- Ceiling of a spin coater's electrical bay. It catches resist and solvent that drip from the spin unit above; they may run off to the left, into the solvent bay.
- Datum: x from the cabinet's middle, y from its front face.
- Wall insides: y 8, y 792 and x 592, with a front corner of R12. Their mortises, 104 x 10.4 x 3 mm, are at x 100 and 450 (front and back) and y 200 and 620 (side).
- It lies on a partition at x -68 to -58. A lintel continues it to the left at y 8 to 68.
- Motor and wafer lift hang through it, within 79.5 mm of (22, 377). A pipe, 180 mm outside and 166.2 mm inside, stands round them. A foam seal presses on the pipe: 25 kPa x 3,750 mm² = 94 N.
- Cable grommets for 32 mm holes in 10 mm sheet: (570, 130), (570, 270), (275, 270), (-30, 240).
- A door stay pulls sideways below (310, 36) with about 500 N.
- 30 a year.

Anything that drips here must miss the electrics, so the tray is one sheet, 660 x 784 x 10 mm, welded to the walls on three sides. Its left edge is flush with the partition's solvent side. Liquid that spreads that far falls into the solvent bay.

I rout it from polypropylene, which bears the solvents and welds to the walls, pipe and partition. The 10 mm sheet suits both the grommets and the mortises.

The hole for the drives is 166.2 mm wide, the same as the pipe's bore. It clears the widest part that passes by 3.6 mm and leaves the pipe's whole wall standing on sheet. The pipe then dams the hole, but only if it is welded tight all round, and a fillet weld has no room at the left. There the pipe's outside is flush with the tray's edge, and only 6.9 mm of sheet is left beside the hole, on top of the 10 mm partition. Solvent could creep through to the electrics. So the tray's lower left edge has a 4 mm bevel from the lintel to the back wall, and its seam with the partition is welded flush from the solvent side. A bevel beside the hole alone would let solvent in behind the weld at its ends. At the narrowest place, 2.9 mm of sheet still rests on the partition. I ask the pipe's designer for a 4 mm bevel too, on the outside of the pipe's foot from y 340 to 415. That seam is also welded flush from the solvent side, and runs on into the fillet round the rest of the pipe. Without the pipe's bevel, solvent could still creep under its foot. The torch has to come from above, as a shelf on the partition ends only 5 mm below the tray there; a bevel on the partition's own edge would be out of its reach.

The four grommet holes pass cables and a hose. Two tongues on each walled edge, 3 mm high, drop into the mortises and hold the tray level for welding. The front right corner is rounded to R12 to follow the bent wall.

The part in CadQuery (millimetres):

```python
"""Drip tray."""

import cadquery as cq

WIDTH = 1200
DEPTH = 800
WALL = 8
PLATE = 10
CORNER_R = 20
INNER_X = WIDTH / 2 - WALL
BACK_Y = DEPTH - WALL
TONGUE_L, TONGUE_H, TONGUE_RAMP, OUTLINE_R = 80, 3, 5, 6  # tongues locate the panels in routed mortises for welding
MORTISE_L = 104
TRAY_TONGUES = (100, 450)
SIDE_TONGUES = (200, 620)  # y
PARTITION_X = -68  # its wet face
LINTEL_DEEP = 60
WELD_BEVEL = 4  # for a flush weld to the partition, from the wet side
WAY_Y = 130
LAMP_WAY_Y = 270
LOOM_X = 570
UPSTAND_D = 180
UPSTAND_WALL = 6.9
UPSTAND_AT = (22, -8)
GROMMET_D = 32
PURGE_Y = 240
TRAY_GROMMETS = {"post": (LOOM_X, WAY_Y), "lamp": (LOOM_X, LAMP_WAY_Y), "arm": (275, 270), "purge": (-30, PURGE_Y)}
SPIN_Y = 385


def tongues(t, angle, points):
    """On a panel's edge; they point along y, turned by the angle."""
    tip, root, base = TONGUE_L / 2, TONGUE_L / 2 + TONGUE_RAMP, MORTISE_L / 2
    tongue = (
        cq.Workplane("XY")
        .polyline([
            (base, -TONGUE_H), (base, 0), (root, 0), (tip, TONGUE_H),
            (-tip, TONGUE_H), (-root, 0), (-base, 0), (-base, -TONGUE_H),
        ])
        .close()
        .extrude(t)
        .edges(cq.selectors.BoxSelector((-root - 1, -1, 0), (root + 1, 1, t)))
        .fillet(OUTLINE_R)
        .rotate((0, 0, 0), (0, 0, 1), angle)
    )
    row = cq.Workplane("XY")
    for x, y in points:
        row = row.add(tongue.translate((x, y, 0)))
    return row.combine()


tray = (
    cq.Workplane("XY")
    .box(INNER_X - PARTITION_X, BACK_Y - WALL, PLATE, centered=False)
    .translate((PARTITION_X, WALL, 0))
    .edges("|Z and >X and <Y")
    .fillet(CORNER_R - WALL)
)
for angle, y in ((180, WALL), (0, BACK_Y)):
    tray = tray.union(tongues(PLATE, angle, [(x, y) for x in TRAY_TONGUES]))
tray = tray.union(tongues(PLATE, -90, [(INNER_X, y) for y in SIDE_TONGUES]))
tray = tray.cut(  # the weld bevel, from the lintel to the back wall
    cq.Workplane("XZ", origin=(PARTITION_X, WALL + LINTEL_DEEP, 0))
    .polyline([(0, 0), (WELD_BEVEL, 0), (0, WELD_BEVEL)])
    .close()
    .extrude(WALL + LINTEL_DEEP - BACK_Y)  # negative, as this plane looks forward
)

result = (
    tray
    .pushPoints([(UPSTAND_AT[0], SPIN_Y + UPSTAND_AT[1])])
    .circle(UPSTAND_D / 2 - UPSTAND_WALL)
    .cutBlind(PLATE)
    .pushPoints(list(TRAY_GROMMETS.values()))
    .circle(GROMMET_D / 2)
    .cutBlind(PLATE)
)
```
